A belt drive on the side of a robot's wrist must be kept free of cardboard dust and knocks from cartons, on 300 robots a year. The housing's side face is round about the wrist's bend axis, 62 mm in radius, and runs 325 mm back to an end with 34 mm corners; it has M5 threads 11.5 mm deep, at 66 and 194 mm behind the axis, 51 mm to either side, and one at 314 mm on the centreline, and a 1.5 mm gasket lies on it. Pulleys and shaft ends stand up to 30 mm off that face, the motor's plate, 72 x 98 mm, is centred 137.5 mm behind the axis, and a hose bracket swings past 41 mm off the face.

Height is the tight dimension: the cover must fit between 30 and 41 mm off the face. It stands 36.5 mm on its gasket, so its top is at 38 and clears the bracket by 3 mm. With a 4 mm wall the inside is at 34, which leaves 4 mm over the shafts.

The outline follows the housing, and the outer edge is rounded by 16 mm so that cartons slide off. I cast it in A356 in sand: the shell takes knocks, and one core forms the inside.

Five bosses run from rim to roof, clear of the motor's plate. Their screw heads sit in 10 mm wells, 18 mm deep, so that nothing sticks out and an M5 x 30 screw is long enough. The rim is faced in one cut, which gives the gasket a flat seat.

The model, in build123d:

```python
"""Wrist cover. z = 0 is its rim, which lies on the gasket, 1.5 mm off the housing's face. z points away from the housing and x forward; x = y = 0 is the wrist's bend axis, the robot's fifth."""

import math
from functools import cache
from typing import NamedTuple
from build123d import *

DRILL_POINT = 140


class Holes(NamedTuple):
    """Like holes; each place lies at a mouth and looks out of it."""
    places: list
    d: float
    depth: float
    kind: str = "drill"  # drill, tap, ream, or spot for a flat bottom
    point: float = DRILL_POINT


class Seat(NamedTuple):
    """A machined bore with a flat floor; cored is the hole that is there before."""
    place: Location
    d: float
    depth: float
    cored: float = 0
    fit: bool = True  # H7
    lead: bool = True  # a fit's mouth is chamfered


class Spigot(NamedTuple):
    """A machined pilot that stands on a shoulder."""
    place: Location
    d: float
    high: float
    shoulder: float


class Flat(NamedTuple):
    """A faced pad: a ring of these two diameters, or a strip of this length and width."""
    place: Location
    size: float
    inner: float = 0
    width: float = 0


class Undercut(NamedTuple):
    """The back of a flange or floor, faced from its edge to the diameter d."""
    place: Location
    d: float
    edge: float
    wide: float


class RingGroove(NamedTuple):
    """A groove in a flange face for an O-ring."""
    place: Location
    d: float
    wide: float
    depth: float


class Pocket(NamedTuple):
    """A shallow seat that a face mill sinks into a plate."""
    place: Location
    length: float
    width: float
    corner: float
    depth: float


class Keyseat(NamedTuple):
    """A closed keyseat on the +x side of a shaft along z (DIN 6885)."""
    shaft: float
    z: float
    length: float


UP = Rot(0, 0, 0)
DOWN = Rot(180, 0, 0)
FRONT = Rot(0, 90, 0)


def at(x, y, z, looking=UP):
    return Pos(x, y, z) * looking


def raised(places, by):
    return [place * Pos(0, 0, by) for place in places]


G18, G14 = 9.728, 13.157  # pipe threads G1/8 and G1/4, ISO 228
PITCH = {3: 0.5, 4: 0.7, 5: 0.8, 6: 1, 8: 1.25, 10: 1.5, 12: 1.75, 16: 2, 20: 2.5, G18: 0.907, G14: 1.337}
TAP_DRILL = {3: 2.5, 4: 3.3, 5: 4.2, 6: 5, 8: 6.8, 10: 8.5, 12: 10.2, 16: 14, 20: 17.5, G18: 8.8, G14: 11.8}
CLEAR = {3: 3.4, 4: 4.5, 5: 5.5, 6: 6.6, 8: 9, 10: 11, 12: 13.5, 16: 17.5, 20: 22}  # ISO 273
KEY = {10: (3, 1.8, 1.2), 14: (5, 3, 2), 19: (6, 3.5, 2.5), 24: (8, 4, 3), 35: (10, 5, 3)}  # DIN 6885: width, depth in the shaft, height over it
LEAD_IN = 0.6
DRAFT = 2
STOCK = 3  # on cast faces that are machined
STOCK_MOST = 10
GASKET_T = 1.5
WRIST_R = 62
WRIST_PAD_END = -325
WRIST_PAD_CORNER = 34
SIDE_COVER_HIGH, SIDE_COVER_WALL, SIDE_COVER_EDGE, SIDE_COVER_GRIP = 38 - GASKET_T, 4, 16, 20 - GASKET_T
SIDE_COVER_SPOTS = [(-66, -51), (-66, 51), (-194, -51), (-194, 51), (-314, 0)]


def side_cover_cuts(deeper):
    return [
        Flat(at(-133, 0, 0, DOWN), 400, width=2 * WRIST_R + 10),
        Holes([at(x, y, 0, DOWN) for x, y in SIDE_COVER_SPOTS], CLEAR[5], SIDE_COVER_GRIP + deeper + 1),
        Holes([at(x, y, SIDE_COVER_HIGH + deeper) for x, y in SIDE_COVER_SPOTS], 10, SIDE_COVER_HIGH - SIDE_COVER_GRIP, "spot"),
    ]


def spun(points, place=UP, mode=Mode.ADD, smooth=()):
    """Revolves the outline (radius, height) about the z of place; smooth is a run of its points that one curve joins."""
    with BuildSketch(Plane(place * Plane.XZ.location)) as outline:
        with BuildLine():
            if smooth:
                Spline(*smooth)
                Polyline(*points[points.index(smooth[-1]):], *points[:points.index(smooth[0]) + 1])
            else:
                Polyline(*points, close=True)
        make_face()
    revolve(outline.sketch.faces(), Axis(place.position, place.z_axis.direction), mode=mode)


def closed(points):
    """An outline (radius, height) taken to the axis at both ends."""
    return [(0, points[0][1])] * bool(points[0][0]) + list(points) + [(0, points[-1][1])] * bool(points[-1][0])


def rod(d, z0, z1, place=UP, mode=Mode.ADD, draft=0):
    """A cylinder along the z of place; with draft it narrows from z0 to z1."""
    spun(closed([(d / 2, z0), (d / 2 - abs(z1 - z0) * math.tan(math.radians(draft)), z1)]), place, mode)


def block(x, y, z, place=UP, mode=Mode.ADD):
    """A box between three pairs of coordinates."""
    with Locations(place * Pos(sum(x) / 2, sum(y) / 2, sum(z) / 2)):
        Box(*(abs(b - a) for a, b in (x, y, z)), mode=mode)


def prism(outline, place, high, draft=0, mode=Mode.ADD):
    extrude((place * outline).faces(), high, dir=place.z_axis.direction, taper=draft, mode=mode)


def oblong(length, width, radius):
    with BuildSketch() as outline:
        RectangleRounded(length, width, radius) if 2 * radius < width else SlotOverall(length, width)
    return outline.sketch.face()


def point_of(d, angle=DRILL_POINT):
    return d / 2 / math.tan(math.radians(angle / 2))


def pilot_of(holes):
    """Diameter and full depth of the drill that makes or starts these holes."""
    if holes.kind == "tap":
        return TAP_DRILL[holes.d], holes.depth + 2 * PITCH[holes.d]
    return (holes.d - 0.2, holes.depth + 0.5) if holes.kind == "ream" else (holes.d, holes.depth)


def cutters(cut):
    """What a flat, seat, spigot, undercut, groove, pocket, keyseat or set of holes takes away."""
    with BuildPart() as cutter:
        if isinstance(cut, Holes):
            d, depth = pilot_of(cut)
            pilot = [(d / 2, -cut.depth), (d / 2, -depth)] * (d != cut.d)
            spun(closed([(cut.d / 2, 0.5), (cut.d / 2, -cut.depth)] + pilot + [(0, -depth - point_of(d, cut.point))] * (cut.kind != "spot")))
        elif isinstance(cut, Seat):
            r = cut.d / 2
            spun(closed([(r, -cut.depth)] + ([(r, -LEAD_IN), (r + LEAD_IN, 0)] if cut.fit and cut.lead else [(r, 0)])), cut.place)
        elif isinstance(cut, Spigot):
            r = cut.d / 2
            spun([(r, 0), (cut.shoulder / 2, 0), (cut.shoulder / 2, cut.high + 1), (r - LEAD_IN - 1, cut.high + 1), (r, cut.high - LEAD_IN)], cut.place)
        elif isinstance(cut, Undercut):
            spun([(cut.d / 2, 0), (cut.edge / 2, 0), (cut.edge / 2, -cut.wide), (cut.d / 2, -cut.wide)], cut.place)
        elif isinstance(cut, RingGroove):
            spun([(cut.d / 2, 0), (cut.d / 2 + cut.wide, 0), (cut.d / 2 + cut.wide, -cut.depth), (cut.d / 2, -cut.depth)], cut.place)
        elif isinstance(cut, Pocket):
            prism(oblong(cut.length, cut.width, cut.corner), cut.place * DOWN, cut.depth)
        elif isinstance(cut, Keyseat):
            width, depth, _ = KEY[cut.shaft]
            prism(oblong(cut.length, width, width), at(cut.shaft / 2 - depth, 0, cut.z, FRONT), depth + 1)
        elif cut.width:
            block((-cut.size / 2, cut.size / 2), (-cut.width / 2, cut.width / 2), (0, STOCK_MOST), cut.place)
        else:
            rod(cut.size, 0, STOCK_MOST, cut.place)
    return [place * cutter.part for place in cut.places] if isinstance(cut, Holes) else [cutter.part]


def machined(*features):
    for cut in sorted(features, key=lambda cut: isinstance(cut, Holes)):
        add(cutters(cut), mode=Mode.SUBTRACT, clean=False)


def finished(pattern, cores, cuts):
    """A casting: its pattern less its cores, then machined."""
    with BuildPart() as casting:
        add(pattern)
        for core in cores:
            add(core, mode=Mode.SUBTRACT)
        machined(*cuts)
    return casting.part


def wrist_outline(inset=0):
    """The side of the wrist: round about the fifth axis, square with round corners at the rear."""
    r, end = WRIST_R - inset, WRIST_PAD_END + inset
    with BuildSketch() as outline:
        with BuildLine():
            FilletPolyline((0, r), (end, r), (end, -r), (0, -r), radius=WRIST_PAD_CORNER - inset)
            ThreePointArc((0, -r), (r, 0), (0, r))
        make_face()
    face = outline.sketch.face()
    return face if face.normal_at().Z > 0 else -face


def dome(outline, high, edge):
    with BuildPart() as body:
        prism(outline, at(0, 0, -STOCK), high + STOCK, DRAFT)
        fillet(body.faces().sort_by(Axis.Z)[-1].edges(), edge)
    return body.part


@cache
def side_cover_pattern(deeper):
    return dome(wrist_outline(), SIDE_COVER_HIGH + deeper, SIDE_COVER_EDGE)


SIDE_COVER_BOSSES = [Pos(x, y) * Rot(0, 0, math.copysign(90, y) if y else 180) * Pos(10, 0) for x, y in SIDE_COVER_SPOTS]
SIDE_COVER_BOSS = (36, 16, 8)


@cache
def side_cover_core(deeper):
    wall, high = SIDE_COVER_WALL, SIDE_COVER_HIGH + deeper
    with BuildPart() as core:
        add(dome(wrist_outline(wall), high - wall, SIDE_COVER_EDGE - wall))
        prism(wrist_outline(wall), at(0, 0, -STOCK, DOWN), 25, 3)
        for boss in raised(SIDE_COVER_BOSSES, -STOCK):
            for looking in (UP, DOWN):
                prism(oblong(*SIDE_COVER_BOSS), boss * looking, high + 1, -DRAFT, Mode.SUBTRACT)
    return core.part


deeper = 0

result = finished(side_cover_pattern(deeper), [side_cover_core(deeper)], side_cover_cuts(deeper))
```
